This boss enters a butane cartridge's valve cup, centres the torch on it and, when turned, spreads a ring's four fingers so that they grip. Depths are below the valve body's flange.

- Cup: mouth 24.6 mm, edge at 4 mm, clear to 13 mm. Pedestal: 10.7 mm across, top at 4 mm, with a 4 mm stem above it.
- Ring: plate with an 18.2 mm hole, 0.1 to 1.9 mm deep. Fingers span 50° each, with inner radius 9.9 mm at the plate and 10.2 mm at 11.2 mm deep. They must move out 0.8 mm at 8.4 mm deep. A rib inside each, 20° from the finger's middle and reaching in to radius 9.8 mm at the plate, drops behind a lobe and holds the ring locked.
- The ring's turn is 45°. Two opposite teeth, 24° wide, reach in to radii 6.1 and 7.3 mm.
- Flange: M2 holes at radius 8 mm, 0° and 180°; sockets 2.14 mm wide at the mouth and 2 mm at the floor, 1.9 mm deep, at radius 6.8 mm, 35° and 240°.
- Stem seal: 8 mm across, 2.4 mm high, clamped to 2 mm.
- 500 cartridge changes; 300,000 a year.

Four lobes do the spreading. Between them the boss is 9.2 mm in radius at its lower face, so the fingers hang free; the lands rise to 11.5 mm. They taper to 9.75 mm at the top, roughly following the fingers as they tilt outwards.

Zinc die casting forms the lobes and cores every hole in one shot. Nickel plating covers the faces that rub.

The central bore narrows from 11.1 to 10.85 mm and so centres on the pedestal with 0.15 mm of play. A 4.3 mm hole above it passes the stem. The neck, 2 mm high, gives the ring's 1.8 mm plate 0.2 mm of float.

Two recesses in the neck end the 45° turn. They differ in depth, like the teeth, so the ring fits only one way. The seal's pocket is 8.4 mm wide and 2 mm deep. Two dowels at uneven angles locate the boss, and the screw heads sink into wells in two of the lobes.

The model, in FreeCAD:

```python
"""Inlet boss. Z runs up from its lower face, so the valve body's flange is at 12. The lobes lie on X and Y; those on X carry the screws."""

import FreeCAD as App
import Part
from FreeCAD import Vector
from math import cos, radians, sin

PLAY = 0.2  # between mouldings that slide
BOSS_SCREW = (2, 12, 3.5, 1.3)
RIM_Z = 7.5
PEDESTAL_D = 10.7
PEDESTAL_Z = RIM_Z + 0.5
BOSS_MOUTH, BOSS_BORE, BOSS_BORE_DEEP, STEM_HOLE = PEDESTAL_D + 0.4, PEDESTAL_D + 0.15, PEDESTAL_Z + 0.3, 4.3
LOCK_TURN = 45
CAM_ANGLES = (-71, -45, -21, -12, 2, 16)  # flank, ramp and land of one lobe
CAM_FACE, CAM_TOP = (9.2, 9.4, 9.7, 11.5, 11.5, 11.5), (9, 9.1, 9.3, 9.75, 9.75, 9.75)
CAM_H, NECK_R = 10, 8.9
TEETH, TOOTH_SPAN = [(90, 6.1), (270, 7.3)], 24  # angle, radius: they end the ring's turn, and are unequal so that it fits one way only
DOWELS, DOWEL_R, DOWEL_D, DOWEL_H = (35, 240), 6.8, 2, 1.5  # angles: they centre the boss on the flange, one way only
FLANGE_Z = 12
BOSS_SCREW_R, BOSS_WELL_D, BOSS_WELL_DEEP = 8, 3.7, 3.5
MARK_D, MARK_DEEP = 3.6, 0.2  # ejector marks
POCKET_D = 8.4


def polar(r, angle, z=0):
    return Vector(r * cos(radians(angle)), r * sin(radians(angle)), z)


def round_body(*points):
    """A solid of revolution through (station, radius) points; the outline closes along the axis."""
    points = [(points[0][0], 0), *points, (points[-1][0], 0), (points[0][0], 0)]
    outline = Part.makePolygon([Vector(r, 0, z) for z, r in points])
    return Part.Face(outline).revolve(Vector(0, 0, 0), Vector(0, 0, 1), 360)


def boss_holes():
    """The bore for the cartridge's pedestal and stem, two screw wells and two ejector marks."""
    r, stem, well = BOSS_BORE / 2, STEM_HOLE / 2, BOSS_WELL_D / 2
    bore = round_body((0, BOSS_MOUTH / 2), (BOSS_BORE_DEEP - 0.4, r), (BOSS_BORE_DEEP, r - 0.4), (BOSS_BORE_DEEP, stem + 0.6), (BOSS_BORE_DEEP + 0.6, stem + 0.05), (CAM_H, stem))
    screw_well = round_body((0, well), (BOSS_WELL_DEEP, well - 0.06), (BOSS_WELL_DEEP, 1.25), (CAM_H, 1.1))
    marks = [Part.makeCylinder(MARK_D / 2, MARK_DEEP, Vector(0, y, 0)) for y in (BOSS_SCREW_R, -BOSS_SCREW_R)]
    return [
        bore,
        screw_well.translated(Vector(BOSS_SCREW_R, 0, 0)),
        screw_well.translated(Vector(-BOSS_SCREW_R, 0, 0)),
        *marks,
    ]


def tooth(angle, r, turn=0):
    """One of the ring's stop teeth, or the room that it sweeps in a turn."""
    outer = NECK_R + 2 * PLAY
    start, end = angle - TOOTH_SPAN / 2, angle + TOOTH_SPAN / 2 + turn
    middle = (start + end) / 2
    outline = Part.Wire([
        Part.LineSegment(polar(r, start, CAM_H), polar(outer, start, CAM_H)).toShape(),
        Part.Arc(polar(outer, start, CAM_H), polar(outer, middle, CAM_H), polar(outer, end, CAM_H)).toShape(),
        Part.LineSegment(polar(outer, end, CAM_H), polar(r, end, CAM_H)).toShape(),
        Part.Arc(polar(r, end, CAM_H), polar(r, middle, CAM_H), polar(r, start, CAM_H)).toShape(),
    ])
    return Part.Face(outline).extrude(Vector(0, 0, FLANGE_Z - CAM_H))


sections = []
for z, radii in ((0, CAM_FACE), (CAM_H, CAM_TOP)):
    edges = []
    for turn in range(0, 360, 90):
        p = [polar(r, a + turn, z) for r, a in zip(radii, CAM_ANGLES)]
        edges += [
            Part.Arc(p[0], p[1], p[2]).toShape(),
            Part.LineSegment(p[2], p[3]).toShape(),
            Part.Arc(p[3], p[4], p[5]).toShape(),
            Part.LineSegment(p[5], polar(radii[0], CAM_ANGLES[0] + turn + 90, z)).toShape(),
        ]
    sections.append(Part.Wire(edges))
boss = Part.makeLoft(sections, True, True)

# neck for the ring, with the stem seal's pocket
neck = Part.makeCylinder(NECK_R, FLANGE_Z - CAM_H, Vector(0, 0, CAM_H))
neck = neck.cut(Part.makeCylinder(POCKET_D / 2, FLANGE_Z - CAM_H, Vector(0, 0, CAM_H)))
for angle, r in TEETH:
    neck = neck.cut(tooth(angle, r - PLAY, LOCK_TURN))
slot_w = BOSS_SCREW[0] + 0.6
for side in (1, -1):
    inner, outer = side * BOSS_SCREW_R, side * (NECK_R + 1)
    a, b = Vector(inner, slot_w / 2, CAM_H), Vector(inner, -slot_w / 2, CAM_H)
    c, d = Vector(outer, -slot_w / 2, CAM_H), Vector(outer, slot_w / 2, CAM_H)
    slot = Part.Wire([
        Part.Arc(a, Vector(inner - side * slot_w / 2, 0, CAM_H), b).toShape(),
        Part.LineSegment(b, c).toShape(),
        Part.LineSegment(c, d).toShape(),
        Part.LineSegment(d, a).toShape(),
    ])
    neck = neck.cut(Part.Face(slot).extrude(Vector(0, 0, FLANGE_Z - CAM_H)))
boss = boss.fuse(neck)

dowel = round_body((0, DOWEL_D / 2), (DOWEL_H, DOWEL_D / 2 - 0.05))
for angle in DOWELS:
    boss = boss.fuse(dowel.translated(polar(DOWEL_R, angle, FLANGE_Z)))

result = boss.cut(boss_holes())
Part.show(result)
```
